A 44 kg hydraulic valve block on a demolition robot hangs on an upright plate, which needs stiffening from behind.

- The upright plate is 8 mm thick, 380 mm wide and 270 mm high, welded along its foot to a 25 mm deck. The weld runs along the corner where the stiffener stands.
- The valve block's middle is 165 mm above the deck.
- Two stiffeners share the work, 282 mm apart.
- A cover's inner face lies 99 mm behind the upright plate.
- The breaker shakes the machine up to 30 times a second. Allow five times the block's weight, at right angles to the plate.
- 60 a year.

Strength is not the trouble; resonance is. As a cantilever 165 mm high, the upright plate alone has a stiffness of about 2,270 N/mm, and with 44 kg on it swings at about 36 Hz. That is too near the breaker's 30 Hz.

A triangular web behind the plate works edge-on and is far stiffer than the plate across its thickness. I make it 85 mm deep at the foot, which leaves 14 mm to the cover, and 260 mm high. It tapers to 15 mm at the top, where there is little moment left.

At five times its weight the block puts 2,160 N × 165 mm / 2 = 178 N m on each gusset. Its 75 mm of seam and 8 mm of thickness take that at 24 MPa.

The inner corner is cut off by 10 mm, so the upright plate's weld runs through unbroken. Laser-cut S355, the same thickness as the plate.

CAD program (CadQuery, mm):

```python
"""Valve gusset. Its heel is cut off for the bracket's seam."""

import cadquery as cq

VALVE_BRACKET_T = 8
VALVE_GUSSET = (85, 260)

foot, height = VALVE_GUSSET
result = (
    cq.Workplane("XY")
    .polyline([(10, 0), (foot, 0), (foot, 15), (15, height), (0, height), (0, 10)])
    .close()
    .extrude(VALVE_BRACKET_T)
)
```
